- Two per robot arm, one on each side of the elbow: one over a toothed belt, the other over a loop of cables. 800 a year.
- Each lies on a flat cheek whose outline has a round small end, 39 mm in radius, and a large end 83 mm wide about a centre 120 mm away, beyond which it runs on. Datum: the centre of the smaller end.
- M3 threads, 6.5 mm deep: three on a 35 mm radius about the datum, at 0° (away from the large end) and ±94°; three on 37.5 mm about the large end's centre, at 180° and ±96° from the line pointing back to the datum.
- The belt drive stands up to 19 mm off the cheek, the cable clips up to 20.5 mm.
- Keeps out fingers and dust; may be knocked by hand. Visible from all sides.

The two sides differ inside, but their faces and threads match. An outline that is symmetrical about its long axis lets one moulding serve both, so a single ABS tool makes all 800.

The clips set the height. At 24 mm outside and 2.5 mm of wall, the ceiling is at 21.5 mm and clears them by 1 mm. The rim stays at least 0.5 mm inside the cheek's edge, which hides small errors of position.

The sides lean in 0.5 mm over the first 11 mm, about 2.6°, and then slope 12.5 mm further to the face. All of it draws straight from the mould.

The screws sit in pockets that open to the side, so they need no slides either. Their seats are 7 mm above the rim, and an M3x12 has 5 mm in the thread. Inside, the walls meet in a radius of half their thickness; the roots of the screw bosses stay sharp.

The model, in FreeCAD:

```python
"""Elbow cover. The brief's datum, the centre of the smaller end, is at x = 260; the large end lies toward the origin, and the rim is at z = 0."""

import math
import FreeCAD as App
import Part
from FreeCAD import Vector

UPPER_ARM = 260  # from the origin, on the arm's shoulder axis, to the centre of the smaller end
CLEAR = {2: 2.4, 2.5: 2.9, 3: 3.4, 4: 4.5, 5: 5.5, 6: 6.6, 8: 9}
COVER_WALL = 2.5
COVER_SEAT = 7
LOW_LOBE_X, LOW_LOBE, TOP_LOBE, ELBOW_COVER_H = 140, 41, 38.5, 24


def polar(r, degrees, x=0, y=0):
    return x + r * math.cos(math.radians(degrees)), y + r * math.sin(math.radians(degrees))


ELBOW_FLANK = [(LOW_LOBE_X, 0, LOW_LOBE), (152, 58.5, 100), (208, -155, -120), (UPPER_ARM, 0, TOP_LOBE)]
ELBOW_COVER = [*ELBOW_FLANK, *[(x, -y, r) for x, y, r in ELBOW_FLANK[2:0:-1]]]
ELBOW_COVER_SCREWS = [(*polar(r - 3.5, a, x), a) for x, r, ways in ((LOW_LOBE_X, LOW_LOBE, (96, 180, 264)), (UPPER_ARM, TOP_LOBE, (-94, 0, 94))) for a in ways]


def outline(circles, inset=0, z=0):
    """The wire around circles joined by tangents, taken anticlockwise and shrunk by inset, at height z."""
    rounds = [(Vector(x, y, z), r - inset) for x, y, r in circles]
    pairs = list(zip(rounds, rounds[1:] + rounds[:1]))
    ways = [math.atan2((b - a).y, (b - a).x) - math.acos((ra - rb) / (b - a).Length) for (a, ra), (b, rb) in pairs]
    edges = []
    for k, ((a, ra), (b, rb)) in enumerate(pairs):
        sweep = (ways[k] - ways[k - 1]) % math.tau if ra > 0 else -((ways[k - 1] - ways[k]) % math.tau)
        rim = [Vector(math.cos(t), math.sin(t), 0) for t in (ways[k] - sweep, ways[k] - sweep / 2, ways[k])]
        edges.append(Part.Arc(*[a + way * ra for way in rim]).toShape())
        edges.append(Part.LineSegment(a + rim[2] * ra, b + rim[2] * rb).toShape())
    return Part.Wire(edges)


def level_edges(shape, z):
    """The horizontal edges above height z."""
    return [e for e in shape.Edges if e.CenterOfMass.z > z and e.BoundBox.ZLength < 0.01]


def moulding(levels, wall, edge, screws, seat, m):
    """Outside and inside of a moulded cover. levels: (height, outline, inset) at the rim, the bevel and the face.
    Inside, the walls meet in a radius of half their thickness."""
    (_, rim, _), (knee, middle, lean), (top, face, bevel) = levels
    pockets = [[(x, y, m + 0.3), (*polar(14, way, x, y), m + 0.3)] for x, y, way in screws]
    flare = 0.035 * (top + 1)

    outside = Part.makeLoft([outline(circles, inset, z) for z, circles, inset in levels], True, True)
    outside = outside.makeFillet(edge, level_edges(outside, knee - 0.01))
    for pocket in pockets:
        outside = outside.cut(Part.makeLoft([outline(pocket, 0, seat), outline(pocket, -flare, seat + top + 1)], True, True))
    for x, y, _ in screws:
        outside = outside.cut(Part.makeCone(CLEAR[m] / 2, (CLEAR[m] + 0.2) / 2, seat, Vector(x, y, 0)))

    inside = Part.makeLoft([
        outline(rim, wall, 0),
        outline(middle, lean + wall, knee - 0.35 * wall),
        outline(face, bevel + 0.45 * wall, top - wall),
    ], True, True)
    inside = inside.makeFillet(wall / 2, level_edges(inside, 0.01))
    for pocket in pockets:
        inside = inside.cut(Part.makeLoft([outline(pocket, -1.3, 0), outline(pocket, -1.3 - flare, top + 1)], True, True))
    return outside, inside


levels = [(0, ELBOW_COVER, 0), (11, ELBOW_COVER, 0.5), (ELBOW_COVER_H, ELBOW_COVER, 13)]
outside, inside = moulding(levels, COVER_WALL, 2.5, ELBOW_COVER_SCREWS, COVER_SEAT, 3)

result = outside.cut(inside)
Part.show(result)
```
